Holds an ultrasonic distance sensor behind the hood of a rotary washing brush. Datum: the brush's axis; sizes are to the rear and up.
- The hood is a 2 mm aluminium shell of 500 outside radius. A rubber skirt and its screws hang from its rear edge and reach 508 back.
- The sensor's middle is 545 back and 130 up. It looks straight down, and its 26 mm wide face is at 86 up.
- The sensor weighs 110 g and is fixed sideways by two M6 screws, one 18 above its middle and one 18 below. Its lead, 10 in diameter, leaves between them.
- The sensor must not shift, or the brush presses wrongly on the glass.
- Spray and vibration; weight matters. 24 a year.

The sensor has to see past the skirt, so it stands off the hood, and what holds it must be stiff up and down. A flat plate on edge is stiffest that way. I laser-cut it from 3 mm aluminium 5052, which welds to the aluminium hood and doesn't rust in the spray.

Its inner edge follows the hood's 500 mm radius, so it fits without a gap. The joint runs from 85 to about 258 mm up, roughly 185 mm long, while the sensor hangs only some 60 mm out. The top slopes down to the outer end, because metal there would carry nothing.

Two 6.6 mm holes take the screws, and a 10.5 mm hole between them lets the lead out on the far side, away from the beam. The outer end stops 22 mm beyond the sensor's middle. Its corners are rounded, 25 mm above and 10 mm below.

The part in build123d (millimetres):

```python
"""Rear fin."""

from math import cos, radians, sin, tan
from build123d import *

END_T = 3
CANOPY_R = 500
SENSOR_SCREWS = 36
SENSOR = (545, 130)
CLEAR = {5: 5.5, 6: 6.6, 8: 9, 10: 11, 12: 13.5, 14: 15.5, 16: 17.5}


def polar(r, angle, centre=(0, 0)):
    return centre[0] + r * cos(radians(angle)), centre[1] + r * sin(radians(angle))


def circle_of(pcd, count, start=0, centre=(0, 0)):
    return [polar(pcd / 2, start + k * 360 / count, centre) for k in range(count)]


def joined(runs):
    """A face from runs of one point (a corner) or three (an arc), joined by straight lines."""
    edges = []
    for run, following in zip(runs, runs[1:] + runs[:1]):
        if len(run) == 3:
            edges.append(Edge.make_three_point_arc(*run))
        if (following[0] - run[-1]).length > 1e-6:
            edges.append(Edge.make_line(run[-1], following[0]))
    face = Face(Wire(edges))
    return face if face.normal_at().Z > 0 else -face


def outline(*corners):
    """A face through corners (x, y) or (x, y, fillet radius)."""
    points, runs = [Vector(*c[:2]) for c in corners], []
    for k, (corner, p) in enumerate(zip(corners, points)):
        r = corner[2] if len(corner) > 2 else 0
        back, on = (points[k - 1] - p).normalized(), (points[(k + 1) % len(points)] - p).normalized()
        half = radians(back.get_angle(on)) / 2
        runs.append([p + back * r / tan(half), p + (back + on).normalized() * (r / sin(half) - r), p + on * r / tan(half)] if r else [p])
    return joined(runs)


def holes(d, *points):
    with Locations(*points):
        Circle(d / 2, mode=Mode.SUBTRACT)


def sensor_holes(centre):
    holes(CLEAR[6], *circle_of(SENSOR_SCREWS, 2, 90, centre))
    holes(10.5, centre)


def sensor_fin(y, z):
    """Stands out from the canopy and holds a distance sensor at (y, z)."""
    side = 1 if y > 0 else -1
    with BuildPart() as part:
        with BuildSketch(Plane.YZ):
            add(outline((side * 400, z - 45), (y + side * 22, z - 45, 10), (y + side * 22, z + 45, 25), (side * 400, z + 145)))
            holes(2 * CANOPY_R, (0, 0))
            sensor_holes((y, z))
        extrude(amount=END_T / 2, both=True)
    return part.part


result = sensor_fin(*SENSOR)
```
